A servomotor's rear shield needs a removable lid, so that service can reach the plugs and the resolver inside. Take the shield's rear face as datum.

The shield is 91.3 mm square with its corners cut to a 106 mm circle. Its round opening is 76 mm in diameter and 6 mm deep at that size. Four M3 threads lie on a 97 mm circle, on the diagonals, and start 22.5 mm inside the datum. The turning shaft ends 1 mm inside the datum, and leads run round it out to a radius of about 33 mm.

The lid carries no load beyond knocks in handling. It must keep out coolant splash and dust to IP65, and still do so after being opened. Nothing may stand proud of its rear face. We need 8,000 a year.

The lid must seal on a round bore while matching a square outline, so I die-cast it in A380 and turn only the register and the face beside it.

The register is 75.96 mm in diameter and 5 mm high, with a groove for a 1.5 mm O-ring squeezed to 1.2 mm. Sealing radially means that the screws don't have to press a gasket evenly. The screws stand on the 97 mm circle, outside the ring, so their holes need no seals.

The plate is 3 mm thick at the rim. Inside the register it is hollowed to 2.5 mm, which leaves 1.5 mm to the end of the turning shaft. The hollow is at least 34.5 mm in radius at its floor, before the corner's rounding, and clears the leads.

Four 3.4 mm holes are countersunk to 6.8 mm, so the heads lie flush. The outside edge has a small chamfer, and draft lets the casting leave its die.

CAD program (build123d, mm):

```python
"""Rear cover."""

import math
from build123d import *

SIDE = 91.3
COVER_T = 3
REAR_CORNER_D = 106
CLEARANCE = {3: 3.4, 4: 4.5}
SMALL_SCREW = 3
COVER_CIRCLE = 97
COUNTERSINK_D = 6.8
ROOM_BORE = 76
REGISTER_L, REGISTER_PLAY, REGISTER_WALL = 5, 0.04, 3
GROOVE_DEPTH = 1.2
GROOVE_W = 2.1
GROOVE_FROM = 1.2
LEAD_IN, LEAD_IN_L = 0.5, 0.9
STOCK = 0.5  # on cast faces that are machined
BEYOND = 65  # a radius that clears the corners of every casting
COVER_EDGE = 0.4
COVER_WEB = 2.5
FLIP = Rot(0, 180, 0)


def polar(radius, degrees):
    return radius * math.cos(math.radians(degrees)), radius * math.sin(math.radians(degrees))


COVER_SCREWS = [polar(COVER_CIRCLE / 2, 45 + 90 * k) for k in range(4)]


def outline(points, plane=Plane.XY):
    """A closed outline; a third number rounds that corner."""
    with BuildSketch(plane) as sketch:
        Polygon(*[point[:2] for point in points], align=None)
        for x, y, *radius in points:
            if radius:
                fillet(sketch.vertices().sort_by_distance((x, y, 0))[0], radius[0])
    return sketch.sketch


def half_section(points):
    """Radius and height, to be revolved about z."""
    return outline(points, Plane.XZ)


def band(inner, outer, z0, z1):
    return half_section([(inner, z0), (outer, z0), (outer, z1), (inner, z1)])


def outside_of(contour, z):
    """What a lathe takes off outside a contour, up to the free end at z."""
    return half_section([*contour, (contour[-1][0], z), (contour[0][0], z)])


def register(bore, face, way):
    """The turned contour of a register that stands on the face at that height, and of the face."""
    r, end = (bore - REGISTER_PLAY) / 2, face + way * REGISTER_L
    return [(r - LEAD_IN, end), (r, end - way * LEAD_IN_L), (r, face), (BEYOND, face)]


def ring_groove(bore, face, way):
    """Floor radius and both flanks of a register's O-ring groove."""
    return bore / 2 - GROOVE_DEPTH, face + way * GROOVE_FROM, face + way * (GROOVE_FROM + GROOVE_W)


def rear_outline(grown=0.0, plane=Plane.XY):
    with BuildSketch(plane) as sketch:
        Rectangle(SIDE + 2 * grown, SIDE + 2 * grown)
        Circle(REAR_CORNER_D / 2 + grown, mode=Mode.INTERSECT)
    return sketch.sketch


COVER_REGISTER = register(ROOM_BORE, 0, 1)
COVER_GROOVE = ring_groove(ROOM_BORE, 0, 1)


def cover_casting():
    """Parted at the face that lies on the shield."""
    rim, rim_in, floor = ROOM_BORE / 2, ROOM_BORE / 2 - REGISTER_WALL, COVER_WEB - COVER_T
    with BuildPart() as casting:
        extrude(rear_outline(0, Plane.XY.offset(STOCK)), -COVER_T - STOCK, taper=2.6)
        chamfer(casting.faces().sort_by(Axis.Z)[0].edges(), COVER_EDGE)
        revolve(half_section([(0, 0), (rim + 1.3, 0), (rim + 1.3, STOCK), (rim + 0.55, STOCK, 0.6), (rim + 0.3, REGISTER_L), (0, REGISTER_L)]), Axis.Z)
        revolve(half_section([(0, floor), (rim_in - 0.5, floor, 1.5), (rim_in, REGISTER_L), (0, REGISTER_L)]), Axis.Z, mode=Mode.SUBTRACT)
    return casting.part


with BuildPart() as cover:
    add(cover_casting())
    revolve(outside_of(COVER_REGISTER, REGISTER_L + 1), Axis.Z, mode=Mode.SUBTRACT)
    revolve(band(BEYOND, *COVER_GROOVE), Axis.Z, mode=Mode.SUBTRACT)
    with Locations(*[Pos(x, y, -COVER_T) * FLIP for x, y in COVER_SCREWS]):
        CounterSinkHole(CLEARANCE[SMALL_SCREW] / 2, COUNTERSINK_D / 2, counter_sink_angle=90)

result = cover.part
```
